- 100 a year, for the left and right shoulders of a humanoid robot. It hangs the arm's yaw drive under the roll drive's output.
- Datum: where both axes meet; roll axis y (front −y), yaw axis z (up).
- Roll output: face at y −32.5, 18 mm pilot, four M4 on 29 mm at 45°, 3 mm dowel 14.5 mm above the axis.
- Yaw drive: 70 mm drum, top at z −48. M3 screws at (x, y) ±29.1, 12.1 and ±12.1, −29.1; 3 mm dowels at ±29.1, −12.1. A 4 mm cable comes down behind the roll drive to its rim; the middle should stay open.
- The roll drive and its holder fill radius 36 behind y −32. A fixed hood over the drive's top and outer side reaches radius 40, from y −25 to 27; the yoke swings past it, from 10° inward to 150° outward.
- Shoulder shell: inner front at y −43.5. M2.5 screws in front at (x, z) −7, 24; −21, 13; −22, −14 on the left arm, mirrored on the right; one behind at y 35, z −44.5.
- Peak moment: 57 Nm, sideways, fore and aft, or about the yaw axis.

The two faces stand at right angles, so the yoke is an L: an upright plate on the roll output and a level one over the yaw drive. It is milled in one piece from 7075 and anodised.

Both plates are 7 mm thick. The upright is narrowest at its foot, 40 mm wide, where 57 Nm fore and aft gives 57,000 / (40 × 7² / 6) = 174 MPa, well within 7075's yield. The yaw drive's own 57 Nm twists that section with 57,000 / (0.295 × 40 × 7²) = 99 MPa of shear, which it bears too. It leaves 4 mm to the shell. The level plate's top is at z −41, 5 mm clear of the roll drive's holder above it, but only 1 mm clear of the hood when the arm is raised sideways.

All heads are sunk. The M4 keep 3 mm of metal under them and the M3 3.8 mm, and the front M3 counterbores just clear the upright. A 14 mm hole opens the middle.

The front carries the shell's threads for both arms, so one piece serves left and right.

CAD program (CadQuery, mm):

```python
"""Arm yoke. On the roll output; the yaw unit hangs under it by its cover. It has the shell's holes for either side."""

import math
import cadquery as cq

PITCH = {2.5: 0.45, 3: 0.5, 4: 0.7, 5: 0.8, 6: 1, 8: 1.25}
CLEAR = {2.5: 2.9, 3: 3.4, 4: 4.5, 5: 5.5, 6: 6.6, 8: 9}
COUNTERBORE = {2.5: 5.2, 3: 6.2, 4: 8, 5: 9.5, 6: 11}
TIGHT = 0.02
LEAD = 0.5

# The arm's joint unit
OUTER = 70
CIRCLE = 63  # bolt circle of the case and mounting screws
PILOT = 18
OUT_CIRCLE = 29
OUT_SCREW = 4
DOWEL = 3
OUT_SEAT = 3  # metal under the heads of the output screws
FLANGE = OUT_SEAT + OUT_SCREW  # thickness of a link where it is bolted to the output
DOWEL_ANGLES = (112.5, -112.5)

REAR_DOWEL = 3  # in place of the case dowels, where an arm unit hangs by its cover
REAR_ANGLES = (67.5, -67.5, 157.5, -157.5)  # an arm unit can also be mounted by its cover
ARM_ROLL_Y = -32.5
ARM_YOKE_Z = -48
SHOULDER_FRONT = [(way * x, z) for way in (1, -1) for x, z in ((-7, 24), (-21, 13), (-22, -14))]
SHOULDER_BACK = (0, OUTER / 2, ARM_YOKE_Z + 3.5)


def polar(radius, degrees, centre=(0, 0)):
    return centre[0] + radius * math.cos(math.radians(degrees)), centre[1] + radius * math.sin(math.radians(degrees))


def belt(work, *wheels):
    """A wire drawn tight round circles (u, v, radius), listed anticlockwise; a negative radius is a hollow."""
    runs = []
    for (u, v, r), (p, q, s) in zip(wheels, wheels[1:] + wheels[:1]):
        angle = math.degrees(math.atan2(q - v, p - u) - math.acos((r - s) / math.hypot(p - u, q - v)))
        runs.append((angle, polar(r, angle, (u, v)), polar(s, angle, (p, q))))
    work = work.moveTo(*runs[-1][2])
    for (u, v, r), before, after in zip(wheels, runs[-1:] + runs[:-1], runs):
        turn = (after[0] - before[0]) % 360 - (360 if r < 0 else 0)
        if r:
            work = work.threePointArc(polar(r, before[0] + turn / 2, (u, v)), after[1])
        work = work.lineTo(*after[2])
    return work.close()


def tapped(work, size, depth, points):
    """Blind tapped holes, down from the workplane, with their tap drill three pitches deeper."""
    return (
        work.pushPoints(points).hole(size, depth)
        .pushPoints(points).hole(size - PITCH[size], depth + 3 * PITCH[size])
    )


front, top = ARM_ROLL_Y - FLANGE, ARM_YOKE_Z + 7
front_plane = cq.Workplane("XZ", origin=(0, front, 0))
back_plane = cq.Workplane("ZX", origin=SHOULDER_BACK)
top_plane = cq.Workplane(cq.Plane(origin=(0, 0, top), xDir=(0, 1, 0), normal=(0, 0, 1)))

# Plate on the roll output, with the pilot bore and its lead-in
roll_plate = (
    belt(cq.Workplane("XZ", origin=(0, ARM_ROLL_Y, 0)), (0, 0, 29), (-20, top, 0), (20, top, 0))
    .extrude(FLANGE)
    .cut(cq.Workplane("XZ", origin=(0, ARM_ROLL_Y, 0)).circle(PILOT / 2).extrude(FLANGE))
    .faces(">Y").edges(cq.selectors.RadiusNthSelector(0)).chamfer(LEAD)
)

# Plate over the yaw unit's cover, flat at the back
yaw_plate = (
    belt(cq.Workplane("XY", origin=(0, 0, ARM_YOKE_Z)),
         (0, 0, 36), (-24, ARM_ROLL_Y, -4), (-20, front, 0), (20, front, 0), (24, ARM_ROLL_Y, -4))
    .extrude(top - ARM_YOKE_Z)
    .cut(cq.Workplane("XY", origin=(0, OUTER / 2, ARM_YOKE_Z)).box(80, 10, top - ARM_YOKE_Z, centered=(True, False, False)))
)

yoke = roll_plate.union(yaw_plate)

# Screws and dowel of the roll output
yoke = (
    yoke.copyWorkplane(front_plane)
    .polarArray(OUT_CIRCLE / 2, 45, 360, 4)
    .cboreHole(CLEAR[OUT_SCREW], COUNTERBORE[OUT_SCREW], FLANGE - OUT_SEAT)
    .pushPoints([(0, OUT_CIRCLE / 2)])
    .hole(DOWEL + TIGHT)
)

# Threads for the shoulder's shells
yoke = tapped(yoke.copyWorkplane(front_plane), 2.5, 6, SHOULDER_FRONT)
yoke = tapped(yoke.copyWorkplane(back_plane), 2.5, 6, [(0, 0)])

# Centre hole, screws and dowels of the yaw unit
yoke = (
    yoke.copyWorkplane(top_plane)
    .pushPoints([(0, 0)])
    .hole(14)
    .pushPoints([polar(CIRCLE / 2, angle) for angle in REAR_ANGLES])
    .cboreHole(CLEAR[3], COUNTERBORE[3], 3.2)
    .pushPoints([polar(CIRCLE / 2, angle) for angle in DOWEL_ANGLES])
    .hole(REAR_DOWEL + TIGHT)
)

result = yoke
```
